This is the hot face of a garment press: 380 x 500 mm, flat, and it must not stick to transfers. Datum: centre of the plate, x across, y to the rear.

- Works at 180 to 200 °C, 235 °C at most, and must reach 180 °C from cold in 15 minutes.
- Heat comes from a 2.5 kW sheathed element, 8 mm thick and 2.85 m long, bendable to a 25 mm radius along the plate. Its unheated ends bend up at a 12 mm radius and rise at (±30, 200).
- Up to 4 kN presses down through one insulating disc at the centre, 20 mm across and 8 mm thick. The carrier stands 5 mm above the plate.
- On top: M6 screws at (±46, ±30) and (0, ±38); 14 mm spacers at (0, ±38) and (±172, ±232); a cut-out on M3 at (±12, 155); probe and earths on M4 at (-12, 228), (0, 228) and (12, 228).
- The load presses on soft sponge.
- 400 a year.

Even heat calls for aluminium. The plate is 6061-T6, milled to 18 mm, with PTFE coating for release. It weighs 9.2 kg before grooving, so 160 K takes 9.2 x 0.9 x 160 / 2.5 = 530 s, about 9 minutes before losses.

The element lies in a groove in the top, in six passes 60 mm apart. The lips are swaged over it almost to its ends, down to a 4 mm gap, which holds it in close contact. Under the groove 9 mm of metal remain to spread the heat.

The force enters at the centre, so the plate bends like a cantilever towards its ends: about 0.3 mm over 250 mm, which the sponge takes up.

A recess 3 mm deep centres the 8 mm disc and leaves the 5 mm gap. Recesses 2 mm deep hold the spacers. All threads are blind, because the face must stay whole. The M6 holes, drilled 14 mm deep, end 2.5 mm short of it at the drill's point.

The model, in CadQuery:

```python
"""Heat plate. A punch beside the groove closes both lips round the element, up to 15 mm from where its ends rise."""

import cadquery as cq

SIDES = (-1, 1)
TABLE_W = 380
TABLE_L = 500
TABLE_R = 12
PLATEN_T = 18
JACK_GAP, BUTTON_D, BUTTON_T = 5, 20, 8
JACK_PITCH = (92, 60)
PILLAR_D, PILLAR_SINK, PILLAR_CORNER, TIE_ROD_Y = 14, 2, (172, 232), 38
TIE_RODS = [(0, s * TIE_ROD_Y) for s in SIDES]
CORNER_PILLARS = [(a * PILLAR_CORNER[0], b * PILLAR_CORNER[1]) for a in SIDES for b in SIDES]
ELEMENT_D = 8
ELEMENT_X = (30, 90, 150)
ELEMENT_Y = (-220, 220)
ELEMENT_END = 200
ELEMENT_DEEP, SWAGE_GAP, SWAGE_END, DENT, DENT_X = 5, 4, 185, (2.5, 2), 6.5  # the groove's lips are swaged over the element
CUTOUT_Y, CUTOUT_PITCH, PROBE_AT, PLATEN_EARTHS = 155, 24, (-12, 228), [(0, 228), (12, 228)]


def grid(pitch, centre=(0, 0)):
    """The four corners of a hole pattern."""
    return [(centre[0] + a * pitch[0] / 2, centre[1] + b * pitch[1] / 2) for a in SIDES for b in SIDES]


def mirrored(half):
    """The corners of a whole outline, from those of its right half."""
    return [*half, *[(-p[0], *p[1:]) for p in reversed(half)]]


def bore(diameter, depth, thread, thread_depth):
    """What a drill, and a tap after it, take out of a blind hole below z = 0."""
    return (
        cq.Workplane("XZ")
        .polyline([
            (0, 0),
            (thread / 2, 0),
            (thread / 2, -thread_depth),
            (diameter / 2, -thread_depth),
            (diameter / 2, -depth),
            (0, -depth - 0.3 * diameter),
        ])
        .close()
        .revolve(360, (0, 0, 0), (0, 1, 0))
    )


PLATEN_TAP = (5, 14, 6, 12.5)
M4_TAP = (3.3, 10, 4, 8)
M3_TAP = (2.5, 10, 3, 8)


def element_path(end=ELEMENT_END, radius=25):
    """The element's centre line: six passes, with both ends at the rear."""
    half = [(ELEMENT_X[0], end), (ELEMENT_X[0], ELEMENT_Y[0] + 45), (ELEMENT_X[1], ELEMENT_Y[0] + 45), (ELEMENT_X[1], ELEMENT_Y[1]),
            (ELEMENT_X[2], ELEMENT_Y[1]), (ELEMENT_X[2], ELEMENT_Y[0])]
    points = [cq.Vector(x, y, 0) for x, y in mirrored(half)]
    path = cq.Workplane("XY", origin=(0, 0, PLATEN_T)).moveTo(points[0].x, points[0].y)
    for before, corner, after in zip(points, points[1:], points[2:]):
        start = corner + (before - corner).normalized() * radius
        finish = corner + (after - corner).normalized() * radius
        path = path.lineTo(start.x, start.y).tangentArcPoint((finish.x, finish.y), relative=False)
    return path.lineTo(points[-1].x, points[-1].y).wire()


ELEMENT_ENDS, END_POCKET = [(s * ELEMENT_X[0], ELEMENT_END) for s in SIDES], (10, 9.5)  # the groove runs out into these
CUTOUT_SCREWS, JACK_SCREWS = [(s * CUTOUT_PITCH / 2, CUTOUT_Y) for s in SIDES], grid(JACK_PITCH)


def tapped(places, tap):
    """Tapped holes in the top of the platen."""
    tool = bore(*tap).val()
    return (
        cq.Workplane("XY", origin=(0, 0, PLATEN_T))
        .pushPoints(places)
        .eachpoint(lambda loc: tool.moved(loc), useLocalCoordinates=True)
    )


section = (
    cq.Sketch()
    .push([(0, -ELEMENT_DEEP)])
    .circle(ELEMENT_D / 2)
    .reset()
    .rect(SWAGE_GAP, 2 * ELEMENT_DEEP)
    .push([(s * DENT_X, 0) for s in SIDES])
    .rect(DENT[0], 2 * DENT[1])
    .reset()
    .clean()
)

swaged_groove = (
    cq.Workplane("XZ", origin=(ELEMENT_X[0], SWAGE_END, PLATEN_T))
    .placeSketch(section)
    .sweep(element_path(SWAGE_END), transition="transformed", clean=False)
)

# open where the cold ends rise
open_groove = (
    cq.Workplane("XZ", origin=(0, ELEMENT_END, 0))
    .pushPoints([(x, PLATEN_T) for x, _ in ELEMENT_ENDS])
    .slot2D(2 * ELEMENT_DEEP + ELEMENT_D, ELEMENT_D, 90)
    .extrude(ELEMENT_END - SWAGE_END)
)

result = (
    cq.Workplane("XY")
    .rect(TABLE_W, TABLE_L)
    .extrude(PLATEN_T)
    .edges("|Z")
    .fillet(TABLE_R)
    .cut(swaged_groove)
    .cut(open_groove, clean=False)
    .copyWorkplane(cq.Workplane("XY", origin=(0, 0, PLATEN_T)))
    .pushPoints([(0, 0)])
    .circle(BUTTON_D / 2 + 0.25)
    .cutBlind(-(BUTTON_T - JACK_GAP), clean=False)
    .pushPoints(ELEMENT_ENDS)
    .circle(END_POCKET[0] / 2)
    .cutBlind(-END_POCKET[1], clean=False)
    .pushPoints(CORNER_PILLARS + TIE_RODS)
    .circle(PILLAR_D / 2 + 0.25)
    .cutBlind(-PILLAR_SINK, clean=False)
    .cut(tapped(JACK_SCREWS + TIE_RODS, PLATEN_TAP), clean=False)
    .cut(tapped([PROBE_AT, *PLATEN_EARTHS], M4_TAP), clean=False)
    .cut(tapped(CUTOUT_SCREWS, M3_TAP), clean=False)
)
```
